A rig's two wheels on one side hang on a welded beam that rocks about a central pivot, and this part closes the beam's inner side. From the pivot axis, the beam's top and bottom sheets lie 168 mm up and down to their outer faces; each is 10 mm thick. A 150 mm pivot hub passes through at the centre. Wheel motors sit 700 mm to each side, and their M16 bolts, on a 250 mm circle, are tightened from this inner side. Each tyre carries 15 kN, 257 mm outboard of the beam's middle, which twists the beam; the beam is 195 mm wide overall. Stones and mud reach it. The yearly need is 120.

The offset tyre load twists the beam with 15 × 0.257 = 3.9 kN·m. An open channel resists that poorly, while a closed box carries it at about 3 MPa with 10 mm walls. This part therefore has to join the top and bottom sheets on both sides of the hub.

It is a flat plate, laser cut from 10 mm S355, 1,040 mm long and 336 mm high. The full height covers the edges of both sheets, so the welds run along the outside. The hub hole is 150.1 mm, a close fit for welding.

The length stops 520 mm from the pivot. The nearest motor bolt stands at 575 mm, which leaves 55 mm to its centre for a socket. The price is an open section at the motors.

The part in FreeCAD (millimetres):

```python
"""Bogie back."""

import FreeCAD as App
import Part
from FreeCAD import Vector

WELD_GAP = 0.1

BOGIE_SHEET = 10
BOGIE_HALF = 168
BOGIE_BACK = 520
BOGIE_HUB_D = 150

back = Part.makeBox(2 * BOGIE_BACK, 2 * BOGIE_HALF, BOGIE_SHEET, Vector(-BOGIE_BACK, -BOGIE_HALF, 0))
corners = [e for e in back.Edges if abs(e.Vertexes[0].Z - e.Vertexes[-1].Z) > BOGIE_SHEET / 2]
back = back.makeFillet(4, corners)
back = back.cut(Part.makeCylinder((BOGIE_HUB_D + WELD_GAP) / 2, BOGIE_SHEET + 2, Vector(0, 0, -1)))

result = back
Part.show(result)
```
